A mower's deck hangs on two lift shafts, each turning on a fixed 20 mm rod between the frame's side plates. One of these parts at each end of a rod keeps the shaft centred. It fills the space between a side plate and the flange of the shaft's plain bush. That space is 42.1 mm long, and the flange is 30 mm across with a bore of 20.1 mm. The shaft must keep some end play and swings through about 56° when the deck moves. On a 25° side slope the 60 kg deck pushes sideways with 250 N. Grass and water get in, and 800 are used each year.

This is a plain distance piece, so stock tube does it: 25 mm outside with a 2 mm wall. The 21 mm bore slips over the rod with 1 mm to spare, and the whole end ring lies on the bush's 30 mm flange.

Sawn to 41.5 mm, it leaves 0.6 mm of play at each end of the shaft. That lets the shaft turn freely and still holds the deck closely to the middle.

Even if one spacer takes the full side load, 250 N on 144 mm² is 1.7 MPa, easy on steel and on the bush. The tube is S235, tumbled so that no burr cuts the flange, and zinc plated against the wet.

The model, in CadQuery:

```python
"""Lift spacer."""

import cadquery as cq

HEAVY = 4
BLOCK = 8
DRAW_UP = 0.4  # play on each side of what goes between folded or welded cheeks; its bolts draw them in
HALF = 325  # outer face of a side plate
INSIDE = HALF - HEAVY
ARM_X = 273
ARM_FACE = ARM_X + BLOCK / 2
ROD_HALF = INSIDE - DRAW_UP
SHAFT_BUSH = (20.1, 23, 30, 1.5, 11.5)
SPACER_TUBE = (25, 2, ROD_HALF - ARM_FACE - SHAFT_BUSH[3] - 0.6)  # outside, wall, length


def round_tube(d, wall, length):
    return cq.Workplane("XY").circle(d / 2).circle(d / 2 - wall).extrude(length)


result = round_tube(*SPACER_TUBE)
```
